A holding brake squeezes its friction disc against a stationary plate; design that plate. Datum: its friction face and the brake's axis.

- Lining: 50 mm inside, 66 mm outside, pressed on with 450 N. The plate takes half of 10.4 N m.
- Support: three posts, 7 mm across, on a 74 mm circle at 90°, 210° and 330°, with M4 screws whose heads are 2.2 mm high.
- Three M4 mounting screws with 7 mm heads lie in front of the plate, on the same circle at 30°, 150° and 270°. They must go in with the brake already assembled.
- A turning hub, 33 mm across, reaches into the plate's middle.
- Room: 83 mm diameter; 6 mm behind the datum, screw heads included.
- Closed, dry housing; the face must not rust while parked.
- 6,000 a year.

A flat steel disc does the whole job, so S235 is blanked with its notches in a compound die, then drilled. The friction face is ground flat. Phosphating protects it with a layer of only a few microns.

At 2.9 mm thick the plate and its screw heads take 5.1 mm of the 6 mm. Lining pressure is low, 450 N over 1,458 mm² or 0.31 MPa.

The 40 mm bore lies between the 33 mm hub and the 50 mm lining, clearing both. The outside is 82 mm, which leaves 1.75 mm of metal beyond the 4.5 mm screw holes and 0.5 mm to the housing.

Three notches 8.5 mm wide let the mounting screws and their key pass. They reach in to 32.75 mm radius, so they touch only the last 0.25 mm of the lining's track.

The model, in CadQuery:

```python
"""Fixed plate."""

from math import cos, hypot, radians, sin
import cadquery as cq

CLEAR = {2.5: 2.9, 3: 3.4, 4: 4.5, 5: 5.5}
BRAKE_PCD = 74
PLATE_D = 82
PLATE_T = 2.9
PLATE_BORE = 40
MOUNT_ANGLES, SPACER_ANGLES = (30, 150, 270), (90, 210, 330)


def polar(r, angle):
    return r * cos(radians(angle)), r * sin(radians(angle))


def circle_of(diameter, angles):
    return [polar(diameter / 2, a) for a in angles]


SPACERS = circle_of(BRAKE_PCD, SPACER_ANGLES)
PLATE_NOTCHES = [(a, 8.5) for a in MOUNT_ANGLES]


def notched(diameter, notch_list, thickness):
    plate = cq.Workplane("XY").circle(diameter / 2).extrude(thickness)
    for angle, width in notch_list:
        plate = (
            plate.pushPoints([polar(BRAKE_PCD / 2 + 5, angle)])
            .slot2D(10 + width, width, angle)
            .cutThruAll()
        )
    return (
        plate.edges("|Z")
        .filter(lambda e: abs(hypot(e.Center().x, e.Center().y) - diameter / 2) < 0.01 and abs(e.Center().y) > 1)
        .fillet(2)
    )


result = (
    notched(PLATE_D, PLATE_NOTCHES, PLATE_T)
    .faces(">Z")
    .workplane(origin=(0, 0, 0))
    .hole(PLATE_BORE)
    .pushPoints(SPACERS)
    .hole(CLEAR[4])
)
```
